Small part, 20 a year: the cap that holds a hanging lidar on a drone's carbon tube. The datum is the tube's axis, which is level.

The tube is 16 mm outside. An upright 3 x 20 mm dowel goes through it, centred on the axis. Below the tube stands the lidar's bracket, with a saddle 12 mm along the tube and 32 mm across. It has two 2.3 mm pilot holes for thread-forming screws, 11.5 mm either side of the dowel across the tube, reaching 11 mm below the axis. Cap and saddle must stay 0.6 mm apart, so that they grip the tube.

The lidar hangs from this cap with 0.295 kg, or 8.7 N in a hard landing, under constant vibration and in the open air.

The cap matches the saddle's 12 x 32 mm and rises 13 mm above the tube's axis, which puts 5 mm of nylon over the tube. The dowel's upper half stands 10 mm up, so its 3.3 mm seat goes 10.3 mm deep and leaves 2.7 mm closed above it.

For the screws I use 2.9 x 19 mm. Their heads sink 2.5 mm into the top, to a seat 10.5 mm above the axis, so the tips end 8.5 mm below it. That is long enough to hold in the pilot holes and stops short of their 11 mm bottom.

The underside starts 0.3 mm above the axis, half of the gap asked for. The two short top edges have a 1 mm chamfer. It is PA12, printed in powder.

CAD program (FreeCAD, mm):

```python
"""Lidar cap."""

import FreeCAD as App
import Part
from FreeCAD import Vector

M3_CLEAR = 3.4
M3_HEAD = 6.2
SMALL_DOWEL = (3, 20)
PRINT_PLAY = 0.3
SMALL_TUBE = 16
SLIT = 0.6  # between the halves of every clamp
SMALL_BOLTS = 23
LIDAR = 65
LIDAR_STEM = (12, 32)
LIDAR_CAP_H = 13
LIDAR_CAP_SEAT = 10.5
LIDAR_CLAMP = [(0, s * SMALL_BOLTS / 2) for s in (-1, 1)]


def dowel_seat(dowel):
    """The room that a pair of clamp halves leaves for a dowel through their tube."""
    length = dowel[1] + 2 * PRINT_PLAY
    return Part.makeCylinder((dowel[0] + PRINT_PLAY) / 2, length, Vector(0, 0, -length / 2))


width, depth = LIDAR_STEM
cap = Part.makeBox(width, depth, LIDAR_CAP_H - SLIT / 2, Vector(-width / 2, -depth / 2, SLIT / 2))
top_edges = [
    e for e in cap.Edges
    if abs(e.CenterOfMass.z - LIDAR_CAP_H) < 1e-6 and abs(e.CenterOfMass.x) < 1e-6
]
cap = cap.makeChamfer(1, top_edges)

tube = Part.makeCylinder(SMALL_TUBE / 2, LIDAR, Vector(0, 0, -LIDAR / 2))
cap = cap.cut(tube.rotated(Vector(0, 0, 0), Vector(0, 1, 0), 90))
cap = cap.cut(dowel_seat(SMALL_DOWEL))
for x, y in LIDAR_CLAMP:
    cap = cap.cut(Part.makeCylinder(M3_CLEAR / 2, LIDAR_CAP_H + 1, Vector(x, y, 0)))
    cap = cap.cut(Part.makeCylinder(M3_HEAD / 2, LIDAR_CAP_H - LIDAR_CAP_SEAT, Vector(x, y, LIDAR_CAP_SEAT)))

result = cap
Part.show(result)
```
